This bottle holds 125 mL of sterile liquid, with a readable mark every 25 mL, and stands in a 60 mm square rack cell that must stop it turning under 3 N·m at the cap. Measured down from the rim, a 38-430 cap thread (37.4 mm, pitch 4.23 mm) engages from 1 to 12 mm, and the cap's 43.8 mm skirt reaches 22 mm. A flat gasket covers the rim out to 31.6 mm diameter, and a stop lip lands outside 32.9 mm. A 26 mm skirt enters the mouth, and a 6.4 mm dip tube ends 101 mm down, 21 mm off the axis, just above the floor. Inside pressure is 0.3 bar, the empty product may weigh 100 g, and 20,000 are needed a year.

The contents must be visible and the mass low, so I blow the bottle in clear PETG with a 1.5 mm wall. The body is 54.4 mm square. Its 12 mm corners blow evenly yet still catch the cell walls. The inside section of 2,547 mm² puts the five marks 9.8 mm apart.

At 0.3 bar a flat sees at most 0.5 × 0.03 × (51.4/1.5)² = 18 MPa. The base is pushed up 1.5 mm over a 32 mm circle, so the bottle stands on its outer band and liquid gathers where the dip tube ends.

The neck is 34.5 mm outside with a 28 mm mouth. That leaves a 3.25 mm rim, wide enough for both gasket and stop lip. The 43 mm neck ring is 2.2 mm high, less than two walls, so that it blows solid. It sits 4.5 mm below the cap's skirt.

The part in CadQuery (millimetres):

```python
"""Bottle, standing on z = 0 with z upward; the rim, from which the brief measures down, is at z = 103."""

import math
import cadquery as cq

BODY_W, BODY_R = 54.4, 12
HEEL_R, SHOULDER_R, SHOULDER_Z, SHOULDER_ROUND = 7, 10.5, 56, 7
BODY_WALL, PUSH_UP_D, PUSH_UP_H, MOUTH_BORE, RIM_Z = 1.5, 32, 1.5, 28, 103
NECK_D, FLARE_R, NECK_Z = 34.5, 6, 71
BEAD_D, BEAD_Z, BEAD_EDGE = 43, 74.3, 1.5
BEAD_H = 2.2  # under two walls, so that it blows solid and the bore stays smooth
THREAD_D = 37.4
THREAD_Z = 91
THREAD_L = 11
TICKS, TICK_Z, TICK_PITCH, TICK_X, TICK_L, TICK_W, TICK_H = 5, 12, 9.8, -6, 3.5, 1, 0.3  # 25 mL each


def revolved(*points):
    """An outline of (radius, z) or (radius, z, corner radius), revolved about Z."""
    corners = [p[:2] for p in points]
    outline = cq.Sketch().polygon(corners + corners[:1])
    for r, z, corner in (p for p in points if len(p) == 3):
        outline.vertices(cq.selectors.NearestToPointSelector((r, z, 0))).fillet(corner).reset()
    return cq.Workplane("XZ").placeSketch(outline).revolve()


def bottle_form(wall=0):
    """The bottle as a solid; with a wall, the room inside it."""
    neck, bead, thread, thread_top = NECK_D / 2, BEAD_D / 2, THREAD_D / 2, THREAD_Z + THREAD_L
    dome = (PUSH_UP_D ** 2 / 4 + PUSH_UP_H ** 2) / (2 * PUSH_UP_H)
    if wall:  # the neck is thick under its thread and rim, but keeps the body's wall up to the bead
        finish = [(neck - wall, BEAD_Z + 2 * BEAD_H), (MOUTH_BORE / 2, THREAD_Z), (MOUTH_BORE / 2, RIM_Z)]
    else:
        finish = [(neck, BEAD_Z, 0.3), (bead, BEAD_Z, 0.6), (bead, BEAD_Z + BEAD_EDGE, 0.9), (neck, BEAD_Z + BEAD_H, 0.3),
                  (neck, THREAD_Z - 1), (thread, THREAD_Z), (thread, thread_top), (neck, thread_top + 0.6), (neck, RIM_Z)]

    body = (
        cq.Workplane("XY", origin=(0, 0, wall))
        .rect(BODY_W - 2 * wall, BODY_W - 2 * wall)
        .extrude(SHOULDER_Z - wall)
        .edges("|Z").fillet(BODY_R - wall)
        .faces("<Z").edges().fillet(HEEL_R - wall)
    )

    sections = []
    for angle in map(math.radians, range(0, 81, 10)):
        width = BODY_W - 2 * SHOULDER_R + 2 * (SHOULDER_R - wall) * math.cos(angle)
        corner = BODY_R + SHOULDER_ROUND - (SHOULDER_ROUND + wall) * math.cos(angle)
        z = SHOULDER_Z + (SHOULDER_R - wall) * math.sin(angle)
        section = cq.Sketch().rect(width, width).vertices().fillet(corner).reset()
        sections.append(section.moved(cq.Location(cq.Vector(0, 0, z))))
    shoulder = cq.Workplane("XY").placeSketch(*sections).loft()

    def flare(degrees):
        a = math.radians(degrees)
        return (neck + FLARE_R + (FLARE_R + wall) * math.cos(a), NECK_Z + (FLARE_R + wall) * math.sin(a))

    neck_root = (
        cq.Workplane("XZ")
        .moveTo(*flare(180))
        .threePointArc(flare(210), flare(240))
        .lineTo(neck, SHOULDER_Z)
        .lineTo(0, SHOULDER_Z)
        .lineTo(0, NECK_Z)
        .close()
        .revolve()
    )

    form = (
        body.union(shoulder)
        .union(neck_root)
        .union(revolved((0, NECK_Z), (neck - wall, NECK_Z), *finish, (0, RIM_Z)))
        .cut(cq.Workplane("XY", origin=(0, 0, PUSH_UP_H - dome)).sphere(dome + wall))
    )
    if not wall:
        ticks = (
            cq.Workplane("XZ", origin=(0, -BODY_W / 2, 0))
            .pushPoints([(TICK_X, TICK_Z + k * TICK_PITCH) for k in range(TICKS)])
            .rect(TICK_L, TICK_W)
            .extrude(TICK_H, taper=45)
        )
        form = form.union(ticks)
    return form


result = bottle_form().cut(bottle_form(BODY_WALL))
```
